Three round keys for go, delete and a special action sit in the top of a toy robot, so 450,000 are needed a year, for small and not always clean fingers. With the deck's outer face as datum, each key works in an 8.5 mm hole through a deck 2.2 mm thick, moves 1 mm down, and must not come out; below it a soft dome, 5.9 mm across, stands with its free top 3 mm under the face and snaps at about 1.1 N. Under the deck the nearest other key comes within 5.48 mm of this key's axis, and it too can shift sideways by 0.25 mm.

A cap of 8 mm leaves 0.25 mm of play all round in the hole. It stands 1.2 mm proud, so that it is still 0.2 mm above the deck when fully pressed.

What keeps it in is a flange under the deck, 9.5 mm across and 1 mm thick. There is little room for a wider one: at 4.75 mm radius the gap is 0.73 mm, and 0.23 mm remains when both keys lean towards each other.

The key is injection moulded in ABS and hollowed from below to walls of 1.2 mm. A rib 1 mm wide crosses the hollow and bears on the dome's middle. The underside lies 3.2 mm below the face, so it presses the dome by 0.2 mm at rest and the key does not rattle. The top edge has a 0.6 mm radius for the finger.

The model, in CadQuery:

```python
"""Round key."""

import cadquery as cq

WALL = 2.2
RIB = 1.2
DRAFT = 0.6
KEY_RISE = 1.2
KEY_D = 8
KEY_FLANGE = 1
KEY_BRIM = 0.75  # how far a flange stands out; neighbouring flanges pass each other at the ends of their play

under = -WALL - KEY_FLANGE
key = (
    cq.Workplane("XY", origin=(0, 0, under))
    .circle(KEY_D / 2 + KEY_BRIM)
    .extrude(KEY_FLANGE)
    .faces(">Z")
    .workplane()
    .circle(KEY_D / 2)
    .extrude(WALL + KEY_RISE, taper=DRAFT)
    .faces(">Z")
    .edges()
    .fillet(0.6)
)

hollow = cq.Sketch().circle(KEY_D / 2 - RIB).rect(12, 1, mode="s")
pockets = (
    cq.Workplane("XY", origin=(0, 0, under))
    .placeSketch(hollow)
    .extrude(KEY_RISE - under - RIB, taper=DRAFT)
)

result = key.cut(pockets)
```
